- **Job:** the flexible end of a robot's vacuum cup. It grips limp foil and film without creasing them.
- **Datum:** the flat metal seat that its top rests on. Depths run from there towards the sheet.
- **Metal spigot inside it:** stem 9.5 mm across to depth 3.5; then a flat-backed barb, 11.2 mm across for 0.3 mm, tapering at 20 degrees a side to 9.2 mm at 6.5; then a 6.5 mm nose ending at 7.7. The nose has a 4.2 mm air bore and a slot across its end, and may serve as a stop.
- **Room:** sheet at depth 16 at most; neighbouring cups at 20 mm centres.
- **Load:** 8 N pull-off at 0.6 bar of vacuum, with film kept within 1 mm of flat.
- **Motion:** at least 2.5 mm of spring-back stroke and 8 degrees of tilt.
- **Fitting:** pushed on and peeled off by hand, airtight without a clamp.
- **Surroundings:** 5 to 60 °C, oil traces, paper dust.
- **Quantity:** 20,000 a year.

Limp film must not enter the mouth, so the face is closed and pierced by one 1.5 mm and fourteen 0.9 mm holes. A 0.3 mm dish spreads the vacuum; 8 N at 0.6 bar needs a 13 mm circle, and the lip is 17 mm.

The height adds up from the nose: 7.7 + 3 of stroke + 3 of face + 0.3 of dish = 14 mm. The thick face lands on the nose just inside the outer ring of holes, so it stays nearly flat.

One and a half folds, with walls of 0.9 and 1 mm, give the stroke, the tilt and the return.

The 8.7 mm bore stretches 9% on the stem and seals. Its 3.5 mm ledge snaps behind the barb.

Soft nitrile resists oil. It is compression moulded, and the core must leave through the bore. The 0.8 mm root inside the crest keeps the core to 12.85 mm, a stretch of 48%.

The part in build123d (millimetres):

```python
"""Cup. Heights count up from the rim of the lip; the metal seat, from which the brief's depths run down, is at cup_h."""

from math import acos, atan2, degrees, radians, sqrt, tan
from build123d import *

cup_h = 14
lip_d = 17
lip_t = 0.3
dish = 0.3  # the face is hollow, so that the vacuum spreads beyond the holes
waist_d = 11.3
waist_z = 2.8
waist_r = 1.7
crest_d = 16.8
crest_z = 6
crest_r = 0.5
neck_d = 12.2
neck_z = 7.9
neck_r = 0.5
collar_d = 14.5
collar_h = 5
collar_r = 0.5
centre_hole_d = 1.5
hole_d = 0.9
hole_count = 7
inner_ring_d = 4.5
outer_ring_d = 7.5
wall = 0.9  # of the waist and the lower flank
neck_wall = 1  # of the neck and the upper flank; the folds stay round at the rated vacuum, beyond the pull-off
fold_r = 0.8  # root inside the crest; it keeps the core under 1.5 times the collar's bore
face_t = 3  # at the middle; the face fills the waist, stays flat under film and braces the lower fold
floor_r = 0.5
stem_grip = 0.8  # the seal: the collar's bore is this much under the stem, and is stretched by 9%
socket_lead = 0.5
groove_land = 0.6  # of the groove for the barb
ledge_r = 0.4  # root of the ledge; it rounds the core's shoulder
stem_d = 9.5  # wide, since the cup's core leaves through the bore that fits it
stem_l = 3.5  # the cup's ledge is as high, and 0.15 less when stretched, so it drops freely behind the barb
barb_d = 11.2  # dry, its shoulder holds the cup against over twice the pull-off
barb_angle = 20  # lead cone, so gentle that the ledge slides and does not roll; under vacuum it also backs the cup's neck
floor_z = dish + face_t
socket_d = stem_d - stem_grip
ledge_z = cup_h - stem_l


def polar(centre, radius, angle):
    return Vector(centre) + Vector(radius, 0).rotate(Axis.Z, angle)


def touch(centre, radius, point, side):
    """The angle on a round at which a straight flank from the point runs into it."""
    way = Vector(point) - Vector(centre)
    return degrees(atan2(way.Y, way.X) + side * acos(radius / way.length))


waist = (waist_d / 2 + waist_r, waist_z)
neck = (neck_d / 2 + neck_r, neck_z)
rim = (lip_d / 2, lip_t)
under_crest = (crest_d / 2 - crest_r, crest_z - crest_r)
over_crest = (crest_d / 2 - crest_r, crest_z + crest_r)
collar_foot = (collar_d / 2, cup_h - collar_h)
waist_from, waist_to = touch(waist, waist_r, rim, -1), touch(waist, waist_r, under_crest, 1)
neck_from, neck_to = touch(neck, neck_r, over_crest, -1), touch(neck, neck_r, collar_foot, 1)


def cup_outside():
    """Half section of the cup's skin: dished face, lip, waist, crest, neck and collar."""
    with BuildSketch() as section:
        with BuildLine():
            TangentArc((0, dish), (lip_d / 2, 0), tangent=(1, 0))
            lip = Polyline((lip_d / 2, 0), rim, polar(waist, waist_r, waist_from))
            waist_round = RadiusArc(lip @ 1, polar(waist, waist_r, waist_to), waist_r)
            Line(waist_round @ 1, under_crest)
            ThreePointArc(under_crest, (crest_d / 2, crest_z), over_crest)
            upper_flank = Line(over_crest, polar(neck, neck_r, neck_from))
            neck_round = RadiusArc(upper_flank @ 1, polar(neck, neck_r, neck_to), neck_r)
            Polyline(neck_round @ 1, collar_foot, (collar_d / 2, cup_h), (0, cup_h), (0, dish))
        make_face()
        fillet(section.vertices().sort_by_distance((collar_d / 2, cup_h))[0], collar_r)
        fillet(section.vertices().sort_by_distance(collar_foot)[0], collar_r)
    return section.sketch


def cup_inside():
    """Half section of the room in the cup: chamber, groove for the barb, bore for the stem."""
    inner_waist_r, inner_neck_r = waist_r + wall, neck_r + neck_wall
    lower, upper = polar(waist, inner_waist_r, waist_to), polar(neck, inner_neck_r, neck_from)
    floor_edge = (waist[0] - sqrt(inner_waist_r**2 - (floor_z - waist_z) ** 2), floor_z)
    throat = neck_d / 2 - neck_wall
    ledge_root, cone_top = (barb_d / 2, ledge_z), (barb_d / 2, ledge_z - groove_land)
    cone_foot = (throat, cone_top[1] - (barb_d / 2 - throat) / tan(radians(barb_angle)))
    upper_flank = Edge.make_line(upper, polar(upper, crest_d, neck_from + 90))
    with BuildSketch() as section:
        with BuildLine():
            floor = Line((0, floor_z), floor_edge)
            RadiusArc(floor @ 1, lower, inner_waist_r)
            fold = IntersectingLine(lower, polar((0, 0), 1, waist_to - 90), upper_flank)
            Line(fold @ 1, upper)
            RadiusArc(upper, (throat, neck_z), inner_neck_r)
            Polyline((throat, neck_z), cone_foot, cone_top, ledge_root, (socket_d / 2, ledge_z),
                     (socket_d / 2, cup_h - socket_lead), (socket_d / 2 + socket_lead, cup_h), (0, cup_h), (0, floor_z))
        make_face()
        fillet(section.vertices().sort_by_distance(fold @ 1)[0], fold_r)
        fillet(section.vertices().sort_by_distance(floor_edge)[0], floor_r)
        fillet(section.vertices().sort_by_distance(ledge_root)[0], ledge_r)
    return section.sketch


def face_holes():
    with BuildSketch() as holes:
        Circle(centre_hole_d / 2)
        with PolarLocations(inner_ring_d / 2, hole_count, start_angle=180 / hole_count):
            Circle(hole_d / 2)
        with PolarLocations(outer_ring_d / 2, hole_count):
            Circle(hole_d / 2)
    return holes.sketch


with BuildPart() as cup:
    revolve(Plane.XZ * cup_outside(), Axis.Z)
    revolve(Plane.XZ * cup_inside(), Axis.Z, mode=Mode.SUBTRACT)
    extrude(face_holes(), floor_z, mode=Mode.SUBTRACT)

result = cup.part
```
